A dock crane launches a 1,000 kg aluminium boat by four vertical slings. Design the point that each sling holds.

The sling ends in a 3.25 t bow shackle: pin 19, 27 between the jaws, about 60 inside from pin to bow. The boat's side is a vertical 3 mm plate whose upper edge is 1,120 above the base line. From there the skin slopes inboard and can be notched, so the space above the edge is free. The point is welded to the side plate's inner face, and a vertical frame meets that face next to it.

Four slings never pull evenly. Assume that two carry all, and double it for a snatch: 10 kN straight up at each point. It stays out in the rain. Quantity: 80 a year.

The pull is vertical and in the plane of the boat's side, so a flat plate in that plane takes it with little bending. It is laser cut from 12 mm 5052-H32, which welds to the side and fits between the shackle's jaws with 15 mm to spare.

The plate is 100 mm wide with a round head of 50 mm radius and a 30 mm eye, which a 19 mm pin enters easily. Above the eye 35 mm of metal remains, and the bow clears it. The eye's centre lies at 1,210, 90 mm above the side's edge, so the shackle swings free of the skin.

Beside the eye 10 kN / (70 x 12) gives 12 MPa. Under the pin 10 kN / (19 x 12) gives 44 MPa.

The foot runs down to 900, 310 mm below the eye. That gives 220 mm of weld along each edge, and a straight side for the frame to meet, so the 3 mm skin isn't loaded at one spot.

The part in CadQuery (millimetres):

```python
"""Lifting lug. The eye takes the pin of a 3.25 t bow shackle.

Drawn about the eye's centre: x runs along the boat, y up. LUG_EYE_Z and LUG_FOOT_Z are heights above the base line.
"""

import cadquery as cq

LUG = 12
LUG_W = 100
LUG_EYE_Z = 1210
LUG_FOOT_Z = 900
LUG_EYE_D = 30

result = (
    cq.Workplane("XY")
    .moveTo(-LUG_W / 2, 0)
    .threePointArc((0, LUG_W / 2), (LUG_W / 2, 0))
    .lineTo(LUG_W / 2, LUG_FOOT_Z - LUG_EYE_Z)
    .lineTo(-LUG_W / 2, LUG_FOOT_Z - LUG_EYE_Z)
    .close()
    .moveTo(0, 0)
    .circle(LUG_EYE_D / 2)
    .extrude(LUG)
)
```
